Seal the cover of a control box that rides in steelworks dust. The cover is flat inside and 716 mm wide between its lips. Taking the box's middle as datum: the front and rear rims are flat from 189 to 217 mm out, where their outer bends begin; the sides offer only bare sheet edges, from 354 to 356 mm out. A fixed ledge, 6 mm above the rear rim, reaches in to 204 mm, and the cover, 2 mm thick, slides 8 mm under it. Three screws pass through 206 mm forward, in the middle and 300 mm to each side, each inside a spacer 10 mm across and 4 mm high, which sets the closed gap. The cover comes off now and then for service. One per box, 60 a year.

A 4 mm gap and thin sheet edges call for something soft. Closed-cell foam 6 mm thick is squeezed by a third, and lets the side edges sink in without cutting through.

It is one frame cut from self-adhesive sheet, so there are no joints to leak at the corners. It sticks to the cover and comes away with it.

The outside is 716 x 418 mm. The side strips are 12 mm wide and lie from 346 to 358 mm out, well over the 2 mm edges. The rear strip, also 12 mm, sits on the rim from 189 to 201 mm, just ahead of the ledge, so only bare sheet goes under it. The strip still rubs on the rim over the last 8 mm as the cover is hooked in: sheet and foam are 8 mm thick together, and the ledge leaves 6 mm. Raising the cover's front eases this; at each service, look for torn or loose foam there.

At the front the strip is 22 mm wide, to leave foam on both sides of the screws. The three holes there are 9.5 mm, so they grip the 10 mm spacers, seal round them and keep them from falling out.

CAD program (FreeCAD, mm):

```python
"""Lid gasket. Drawn as cut, its front at -y; the lid squeezes it to 4 mm on the rims and on the sides' edges."""

import FreeCAD as App
import Part
from FreeCAD import Vector

GRIP_SQUEEZE = 0.5
FOAM_T = 6
BOX_W = 720
BOX_L, SHEET, BEND_R, LID_GAP, RIM_W = 450, 2, 2, 2, 32
GASKET_W = 12
GASKET_FRONT_W = 22
SHELL_Y = BOX_L / 2 - SHEET - LID_GAP
LID_SCREWS = [(x, 15 - SHELL_Y) for x in (-300, 0, 300)]
LID_SPACER_D = 10


def rounded_plate(width, y_min, y_max, radius):
    plate = Part.makeBox(width, y_max - y_min, FOAM_T, Vector(-width / 2, y_min, 0))
    corners = [e for e in plate.Edges if e.BoundBox.ZLength > FOAM_T / 2]
    return plate.makeFillet(radius, corners)


front, back = BEND_R + SHEET - SHELL_Y, SHELL_Y - RIM_W + GASKET_W
gasket = rounded_plate(BOX_W - 2 * SHEET, front, back, 1)
opening = rounded_plate(BOX_W - 2 * (SHEET + GASKET_W), front + GASKET_FRONT_W, back - GASKET_W, 5)
gasket = gasket.cut(opening)
for x, y in LID_SCREWS:
    gasket = gasket.cut(Part.makeCylinder((LID_SPACER_D - GRIP_SQUEEZE) / 2, FOAM_T, Vector(x, y, 0)))

result = gasket
Part.show(result)
```
